An excavator quick coupler grips the attachment's rear pin, 50 mm in diameter, with a sliding hook that comes from the front and passes under it. The hook is pushed rearward with 52 kN and must also press the pin up against a flat seat. Dragging back puts 70 kN downward on it. Two ribs 20 mm thick, with 43 mm between them, carry it from the front and below. From its grip the hook can retreat at least 50 mm, and by then the pin must be free to swing out downward about the attachment's front pin, which lies 260 to 320 mm from it and, in the grip, 16 mm higher. The room is 146 mm wide, and reaches 28 mm above and 45 mm below the pin's centre. Wear must not leave the pin loose. 600 a year, in grit.

To lift the pin as well as push it, the crook is larger than the pin: 30 mm inside radius against 25. With its centre 3.5 mm above the pin's, it touches on a slope of about 45 degrees, so the 52 kN push also gives about 50 kN upward before friction. As things wear, the hook simply travels a little further.

The tongue then reaches 17 mm past the pin's centre, and 17 + 25 = 42 mm of retreat would free a pin that dropped straight down. Swinging about the front pin, it comes nearly 4 mm toward the hook before it is past the tip, so it takes about 46 mm, within the 50 available. The tongue rises 3 degrees toward its tip, so a pin that drops onto it pulls the hook toward shut, not open. That pull is only 5% of the load, less than friction, so it doesn't close the hook by itself.

It is 12 mm S355 in a cold-forming quality, bent on a press brake and 128 mm wide, which leaves 9 mm at each side. The tongue is bent with a 22 mm leg, so that it lies on the die, and is then milled back. The tip's lower corner is rounded to 8 mm. The ribs carry the crook from behind, so the plate needn't span the load alone.

The model, in OpenSCAD:

```openscad
// Jaw hook. The origin is the crook's centre, 3.5 mm above the gripped pin's centre and 3.6 mm behind it; X runs forward, Y up.

$fn = 192;

PLATE = 12;
CROOK_R = 30;
JAW_W = 128;
JAW_LEG = 17.5;
TONGUE_RISE = 3;  // the tongue rises to its tip, so that a load on it pulls the jaw toward shut, not open
TONGUE_REACH = 13.5;  // milled back so that the pin swings past
TONGUE_R = 8;

// Point, at this reach behind the origin, of the tongue's line that runs into the bend of this radius
function tongue_line(radius, reach) =
    [-reach, (reach * sin(TONGUE_RISE) - radius) / cos(TONGUE_RISE)];

// Points of an arc from angle a0 to angle a1
function arc(r, a0, a1, centre = [0, 0]) =
    let (n = ceil($fn * abs(a1 - a0) / 360))
    [for (i = [0 : n])
        let (a = a0 + (a1 - a0) * i / n)
        centre + r * [cos(a), sin(a)]];

module hook() {
    root_angle = 270 - TONGUE_RISE;
    inner_tip = tongue_line(CROOK_R, TONGUE_REACH);
    round_centre = tongue_line(CROOK_R + PLATE - TONGUE_R, TONGUE_REACH - TONGUE_R);

    linear_extrude(height = JAW_W, center = true)
        polygon(concat(
            [inner_tip],
            arc(CROOK_R, root_angle, 360),
            [[CROOK_R, JAW_LEG], [CROOK_R + PLATE, JAW_LEG]],
            arc(CROOK_R + PLATE, 360, root_angle),
            arc(TONGUE_R, root_angle, 180, round_centre)
        ));
}

hook();
```
